Background: a robot arm drills bone for dental implants. A force sensor between arm and drill measures the push, but its screw pattern doesn't match the arm's. This part links them. Its place must be the same after each service.

Requirements, with zero at the arm's tool face and angles from its pin hole:
- Tool face to ISO 9409-1-50-4-M6: recess Ø31.5, four M6 threads on Ø50 from 45°, 10 deep, and a Ø6 pin hole on Ø50 at 0°.
- Sensor: Ø45, back face at 38, with a recess Ø16 and 2.5 deep. Three M4 screws on Ø28, from 0°, stand 7 out of it. A Ø3 diamond pin, 4 long on this side, sits on Ø28 at 90°.
- Load: 20 N across the axis, 290 mm out, plus a 1 kg tool; about 7 N·m at the tool face.
- It may add no more than 0.02 mm of movement at the drill.
- Wiped with disinfectant.
- 100 a year.

Both patterns are round and share an axis, so I turn the part from 6061 bar, with all holes along that axis, and paint it. The pilots, the faces that meet arm and sensor, and the holes are masked: a coat of paint is thicker than the pilots' gap of 0.02 a side.

A disc Ø76 and 8 thick takes the four M6 screws. Their heads are sunk by 4, and an M6 × 12 then reaches 8 into the arm's threads. From the disc a neck runs out to the sensor. The counterbores come within 19.5 of the axis, so a neck of Ø38 clears them by 0.5.

It is stiff enough: 7 N·m bends 30 mm of it by 7,000 × 30 / (69,000 × 101,900) = 0.00003 rad, less than 0.01 mm at the drill.

Pilots centre the part at both ends, Ø31.46 in the arm's recess and Ø15.96 in the sensor's. Since they set the centre, the two pins need only stop it turning. Both are diamond pins, bonded into this part so that they give way along the radius and don't fight the pilots. Their holes are reamed, Ø6 through the disc and Ø3 in the neck's end. The M4 threads are 9 deep for screws that stand 7 out. A Ø10 bore runs through.

The model, in build123d:

```python
"""Sensor adapter."""

import math
from dataclasses import dataclass
from build123d import *

PLAY = 0.04
PITCH = {2: 0.4, 2.5: 0.45, 3: 0.5, 4: 0.7, 5: 0.8, 6: 1, 8: 1.25, 12: 1.75}
CLEAR = {2.5: 2.9, 3: 3.4, 4: 4.5, 5: 5.5, 6: 6.6, 8: 9}
COUNTERBORE = {3: 6.5, 4: 8, 5: 10, 6: 11}
DOWEL_D, DOWEL_L = 3, 8  # diamond pin, half in each piece
PILOT_H = 2
RECESS_D = 31.5
FACE_CIRCLE = 50
FACE_PIN_D = 6
ADAPTER_D, ADAPTER_T, NECK_D, SENSOR_Z = 76, 8, 38, 38
SENSOR_PILOT = 16
SENSOR_BACK_CIRCLE = 28
SENSOR_DOWEL = (0, 14)


@dataclass
class Holes:
    """Like holes. Each place is a plane at the mouth, with z out of the material."""

    name: str
    places: list
    d: float
    depth: float
    kind: str = "drill"  # or tap, ream
    blind: bool = False
    head: tuple = ()  # counterbore: diameter, depth
    sink: float = 0  # countersink: diameter
    pitch: float = 0

    def __post_init__(self):
        self.pitch = self.pitch or (PITCH[self.d] if self.kind == "tap" else 0)
        self.core = {"drill": self.d, "tap": round(self.d - self.pitch + 0.004, 1), "ream": round(self.d - 0.2, 1)}[self.kind]
        self.drilled = self.depth + {"drill": 0, "tap": 2 * self.pitch, "ream": 1}[self.kind]


def polar(r, angle):
    return r * math.cos(math.radians(angle)), r * math.sin(math.radians(angle))


def circle_of(d, count, first=0):
    return [polar(d / 2, first + 360 * k / count) for k in range(count)]


def on_face(points, z, way=1):
    return [Plane((x, y, z), x_dir=(1, 0, 0), z_dir=(0, 0, way)) for x, y in points]


def contour(outside, inside):
    """The half section of a round piece. Both lists rise, in (diameter, height); a third number chamfers that corner."""
    rough, points = [(p[0] / 2, *p[1:]) for p in (*outside, *reversed(inside))], []
    for k, (r, z, *size) in enumerate(rough):
        for other in (rough[k - 1], rough[(k + 1) % len(rough)]) if size else ():
            f = size[0] / math.dist((r, z), other[:2])
            points.append((r + (other[0] - r) * f, z + (other[1] - z) * f))
        points += [] if size else [(r, z)]
    return points


def turn(points, mode=Mode.ADD):
    """Revolves a half section about z."""
    with BuildSketch(Plane.XZ, mode=Mode.PRIVATE) as half:
        Polygon(*points, align=None)
    revolve(half.sketch, axis=Axis.Z, mode=mode)


def drill(*groups):
    for h in groups:
        mouth = [(h.head[0] / 2, 0.3), (h.head[0] / 2, -h.head[1]), (h.d / 2, -h.head[1])] if h.head else [(h.d / 2, 0.3)]
        mouth = [(h.sink / 2 + 0.3, 0.3), (h.d / 2, (h.d - h.sink) / 2)] if h.sink else mouth
        step = [(h.core / 2, -h.depth), (h.core / 2, -h.drilled)] if h.kind != "drill" else []
        floor = [(h.d / 2, -h.depth), *step, (0, -h.drilled - 0.3 * h.core)] if h.blind else [(h.d / 2, -h.depth - 0.3), (0, -h.depth - 0.3)]
        with BuildPart(mode=Mode.PRIVATE) as cutter:
            turn([(0, 0.3), *mouth, *floor])
        with Locations(*h.places):
            add(cutter.part, mode=Mode.SUBTRACT)


def turned(points, *holes):
    """A round piece with its holes."""
    with BuildPart() as piece:
        turn(points)
        drill(*holes)
    return piece.part


def face_circle():
    return circle_of(FACE_CIRCLE, 4, 45)


def dowel_holes(places):
    return Holes("dowel", places, DOWEL_D, DOWEL_L / 2, "ream", blind=True)


def adapter_section():
    outside = [(RECESS_D - PLAY, -4, 0.5), (RECESS_D - PLAY, 0), (ADAPTER_D, 0, 0.5), (ADAPTER_D, ADAPTER_T, 1.5), (NECK_D, ADAPTER_T), (NECK_D, SENSOR_Z, 0.5), (SENSOR_PILOT - PLAY, SENSOR_Z), (SENSOR_PILOT - PLAY, SENSOR_Z + PILOT_H, 0.4)]
    return contour(outside, [(10, -4), (10, SENSOR_Z + PILOT_H)])


def sensor_back():
    return circle_of(SENSOR_BACK_CIRCLE, 3)


def adapter_holes():
    return [
        Holes("flange screws", on_face(face_circle(), ADAPTER_T), CLEAR[6], ADAPTER_T, head=(COUNTERBORE[6], 4)),
        Holes("sensor screws", on_face(sensor_back(), SENSOR_Z), 4, 9, "tap", blind=True),
        Holes("pin", on_face([(FACE_CIRCLE / 2, 0)], ADAPTER_T), FACE_PIN_D, ADAPTER_T, "ream"),
        dowel_holes(on_face([SENSOR_DOWEL], SENSOR_Z)),
    ]


result = turned(adapter_section(), *adapter_holes())
```
